- The part carries two charging contacts behind the steel rear wall of a robot and insulates them from it.
- Datum: the wall's inner face, midway between the contacts. The wall is 1.5 mm thick.
- Wall openings: two, 46 x 36 mm, centred 30 mm to either side. Four 4.5 mm holes at ±61 and ±15 mm.
- Contacts: copper plates 40 x 30 x 3 mm with 5 mm corner radii, centred in the openings. Their faces must stand 0.5 mm outside the wall. Each has one M4 screw through its middle, with nuts and a cable lug behind.
- Electrical: 38.4 V, 5 A.
- Docking pushes on the two contacts with up to 130 N.
- The contacts must not turn.
- Quantity: 300 a year, used indoors.

Steel surrounds both contacts, so the carrier must insulate, and stay firm under clamped terminals that may warm up. Bakelite does both. At 300 a year I mill it from plate rather than pay for a mould.

The block is 140 x 50 x 8 mm and covers both openings and all four wall screws. Each contact lies in a seat 1 mm deep. From there, 3 mm of copper passes the 1.5 mm wall and stands 0.5 mm proud. The seat is 40.4 x 30.4 mm, so it stops the plate from turning on its single screw. That leaves 3 mm of air between copper and steel all round.

Under the contacts 7 mm of material remains for the docking push. Outline, seats and the six 4.5 mm holes are cut in one set-up; then the back is faced.

The part in build123d (millimetres):

```python
"""Charge block. The origin is midway between the contacts on the block's back; z points out of the robot, and the wall's inner face lies at z = 8."""

from build123d import *

SIDES = (1, -1)  # either side of the middle, in x and in y
CLEAR = {3: 3.4, 4: 4.5, 5: 5.5, 6: 6.6, 8: 9}  # clearance holes, ISO 273
CHARGE_BLOCK = (140, 50, 8)
CHARGE_PITCH = 60
CHARGE_BLOCK_R, CONTACT, CONTACT_R, CONTACT_SEAT, CONTACT_PLAY = 8, (40, 30, 3), 5, 1, 0.4
CHARGE_SCREWS = [(a * 61, b * 15) for a in SIDES for b in SIDES]

with BuildPart() as block:
    with BuildSketch():
        RectangleRounded(*CHARGE_BLOCK[:2], CHARGE_BLOCK_R)
    extrude(amount=CHARGE_BLOCK[2])
    with Locations(Plane.XY.offset(CHARGE_BLOCK[2])):
        with Locations(*CHARGE_SCREWS):
            Hole(CLEAR[4] / 2)
        with GridLocations(CHARGE_PITCH, 0, 2, 1):
            Hole(CLEAR[4] / 2)
    with BuildSketch(Plane.XY.offset(CHARGE_BLOCK[2])):
        with GridLocations(CHARGE_PITCH, 0, 2, 1):
            RectangleRounded(CONTACT[0] + CONTACT_PLAY, CONTACT[1] + CONTACT_PLAY, CONTACT_R)
    extrude(amount=-CONTACT_SEAT, mode=Mode.SUBTRACT)

result = block.part
```
